Four of these hang a computer box under a drone's two 10 mm payload rails. Each slides on from the rail's end, is set anywhere along it, and then must not move. With the rail's axis as datum, the box's roof is 35 mm below, and an M3 screw comes up through it, 4.4 mm into the part, straight under the axis. A battery lies 22 mm above the axis. The box weighs about 0.13 kg, so a 10 g landing puts 13 N on the four. A key can reach the part from the aircraft's side. It is used outdoors, and the year's need is 8,000.

The part has to grip a plain rail at any point and come off again, so I use a slit eye drawn shut by a screw. A grub screw would dent a thin tube.

The profile is milled from 6061-T6, 7 mm thick, then slit, drilled and anodised. The bore is 10.04 mm, which slides on freely and needs little closing. The eye's wall is 2 mm, thin enough to flex.

Two lugs rise above the rail to 11.5 mm, well under the battery. The M3 pinch screw crosses them 8 mm above the axis. One lug is drilled clear, and the other has 5 mm of thread.

The stem is 7 x 7 mm and ends 35 mm down, with an M3 thread 6 mm deep for the box's screw. Its 3 N share of the load is small. Fillets of 4 mm blend stem and eye.

The model, in OpenSCAD:

```openscad
// Box post.

$fn = 96;

CLEAR_M3 = 3.4;
SKID_D = 10;
PINCH_BORE = SKID_D + 0.04;
BOX_POST_DROP = 35;
BOX_POST_T = 7;
BOX_EYE_R = 7;
// the slit eye's lugs and their screw, from the rail's axis
BOX_LUG_W = 12;
BOX_LUG_H = 11.5;
BOX_PINCH_AT = 8;
BOX_SLIT = 2;

BOX_POST_THREAD = 6;

eps = 0.01;

// A cylinder along x.
module rod_x(d, x0, x1, y = 0, z = 0) {
    translate([min(x0, x1), y, z])
        rotate([0, 90, 0])
            cylinder(h = abs(x1 - x0), d = d);
}

// About the rail's axis, with the stem toward -y.
module box_post_side() {
    difference() {
        offset(r = -4) offset(delta = 4) union() {
            circle(BOX_EYE_R);
            translate([-BOX_POST_T / 2, -BOX_POST_DROP])
                square([BOX_POST_T, BOX_POST_DROP]);
            translate([-BOX_LUG_W / 2, 0])
                square([BOX_LUG_W, BOX_LUG_H]);
        }
        circle(d = PINCH_BORE);
    }
}

// A screw across the slit draws the eye shut on the rail.
module box_post() {
    difference() {
        linear_extrude(BOX_POST_T, center = true)
            box_post_side();
        translate([-BOX_SLIT / 2, 0, -BOX_POST_T / 2 - eps])
            cube([BOX_SLIT, BOX_LUG_H + eps, BOX_POST_T + 2 * eps]);
        rod_x(CLEAR_M3, 0, BOX_LUG_W, BOX_PINCH_AT);
        rod_x(3, 0, -BOX_LUG_W, BOX_PINCH_AT);
        translate([0, -BOX_POST_DROP - eps, 0])
            rotate([-90, 0, 0])
                cylinder(h = BOX_POST_THREAD + eps, r = 1.5);
    }
}

box_post();
```
